- Fills a UAV wing panel and keeps its 0.45 mm skins in shape. Skins and spar are bonded to it along their length. Lift on the half wing: 165 N.
- Datum: panel root x 0; hinge line y 0, forward negative; chord line z 0.
- Panel: 665 long, chord 240, hinge at 75 %. Outer surface, % chord, upper/lower: 5: 4/-2.5; 10: 5.7/-2.9; 20: 7.6/-2.95; 30: 8.3/-2.7; 50: 7.5/-2; 60: 6.4/-1.65; 75: 4.2/-1.13.
- End ribs fill the first and last 10 mm.
- Spar: 18 mm tube at y -85, z 6, full length.
- Servo frame: 71 wide, centred at x 332.5, from y -71 to -23. The window for it in the lower skin is 56 wide, from y -74 to -20.
- Leads run along the panel just ahead of a web at y -2.
- One piece must suit both wings.
- 40 a year, as light as possible.

Rigid structural foam supports thin skins at little mass, and a router shapes it without a mould. The core is 645 mm long and leaves 0.15 mm for glue under each skin. It stops at y -27, so the leads have a channel in front of the web.

The spar lies in an 18.3 mm groove, open below and round at the top. Eight flutes of 12 mm run beside it, also open below, so one setup cuts them all. They take out about three fifths of the foam. A roof of 2 mm, thinning to 1.5 mm over the front flute, stays under the upper skin, and 3 mm webs between neighbouring flutes reach down to the lower one.

A notch 74 mm wide, open to the rear, takes the servo frame. It sits at mid-length, which makes the core symmetrical and fit for either wing. Between notch and spar groove only about 1.5 mm of foam is left, so the core needs care until it is bonded.

The part in CadQuery (millimetres):

```python
"""Inner core, drawn on its bed, the flat rear of its underside: z = 0 lies 2.1 mm below the chord line at the hinge line and falls away from it by 2 degrees toward the nose."""

import math
import cadquery as cq

BOND = 0.15  # glue line against a formed, sintered or laser-cut face
BOND_FIT = 2 * BOND  # on the diameter of a sintered or laser-cut seat
WING_SECTION = ((0, 0, 0), (1.25, 1.9, -1.5), (2.5, 2.75, -2), (5, 4, -2.5), (10, 5.7, -2.9), (20, 7.6, -2.95), (30, 8.3, -2.7),
                (40, 8.2, -2.35), (50, 7.5, -2), (60, 6.4, -1.65), (75, 4.2, -1.13), (100, 0.25, -0.25))
ROOT_CHORD = 240
CENTRE_X = 35
BREAK_X = 700
INNER_L = BREAK_X - CENTRE_X
SKIN = 0.45
LINING = SKIN + BOND
SPAR_Y = -85
SPAR_Z = 6
SPAR_D = 18
END_RIB_T = 10
CORE_NOSE, CORE_REAR, CORE_ROOF, CORE_CORNER = 2.5, -27, 2, 3.5  # behind the leading edge; the leads run between its rear and the web
FLUTE_D, FLUTE_YS = 12, (-36, -51, -66, -104, -119, -134, -149, -164)
WINDOW = (56, 54)
WINDOW_Y = -47
SERVO_FRAME = (71, 48)


def surface(side, inset):
    """Points (y, z) of the upper (1) or lower (-1) side from the nose to the hinge line, which is y = 0."""
    rows = [cq.Vector(row[0], row[side]) for row in WING_SECTION]
    roots, run_out = [math.sqrt(row.x) for row in rows[:-1]], rows[-1] - rows[-2]
    curve = cq.Edge.makeSpline(
        rows[:-1],
        tangents=[cq.Vector(0, rows[1].y / roots[1]), run_out * (2 * roots[-1] / run_out.x)],
        parameters=roots,
        scale=False,
    )
    points = []
    for k in range(21):
        at, way = curve.positionAt((k / 20) ** 2), curve.tangentAt((k / 20) ** 2)
        points.append((
            round((at.x - rows[-2].x) * ROOT_CHORD / 100 + side * inset * way.y * (k < 20), 5),
            round(at.y * ROOT_CHORD / 100 - side * inset * way.x, 5),
        ))
    return points


def height(points, y):
    (y0, z0), (y1, z1) = next(pair for pair in zip(points, points[1:]) if pair[1][0] >= y - 1e-6)
    return z0 + (z1 - z0) * (y - y0) / (y1 - y0)


upper, lower = surface(1, LINING), surface(-1, LINING)

# In the panel: the flat rear of its underside, on which the foam core lies
root_z, ahead_z = height(lower, 0), height(lower, SPAR_Y)
core_bed = cq.Plane(origin=(0, 0, root_z), xDir=(1, 0, 0), normal=(0, ahead_z - root_z, -SPAR_Y))
to_bed = core_bed.location.inverse

# The hollow of the panel up to the hinge line, without the first points of its nose
blunt = 2
body = (
    cq.Workplane("YZ")
    .spline(upper[blunt:], parameters=[k * k for k in range(blunt, 21)])
    .lineTo(*lower[-1])
    .spline(lower[:blunt - 1:-1], parameters=[400 - k * k for k in range(20, blunt - 1, -1)])
    .close()
    .extrude(INNER_L)
)
core = cq.Workplane(obj=body.val().moved(to_bed))

# On the core's bed, with a notch for the servo frame
core_front = -ROOT_CHORD * WING_SECTION[-2][0] / 100 + CORE_NOSE
plan = (
    cq.Workplane("XY")
    .box(INNER_L - 2 * (END_RIB_T + BOND), CORE_REAR - core_front, 80)
    .translate((INNER_L / 2, (CORE_REAR + core_front) / 2, 0))
)
notch = (
    cq.Workplane("XY")
    .box(SERVO_FRAME[0] + 3, WINDOW[1], 100)
    .edges("|Z")
    .fillet(CORE_CORNER)
    .translate((INNER_L / 2, WINDOW_Y, 0))
)
core = core.intersect(plan.cut(notch))

# The first groove holds the spar, the flutes save weight; all are round at the top and open below
grooves = [(SPAR_Y, SPAR_Z, SPAR_D + BOND_FIT)]
grooves += [(y, height(upper, y) - CORE_ROOF - FLUTE_D / 2, FLUTE_D) for y in FLUTE_YS]
for panel_y, panel_z, diameter in grooves:
    _, y, z = (to_bed * cq.Location((0, panel_y, panel_z))).toTuple()[0]
    core = core.cut(
        cq.Workplane("YZ")
        .center(y, z - 15)
        .slot2D(30 + diameter, diameter, 90)
        .extrude(INNER_L)
    )

result = core
```
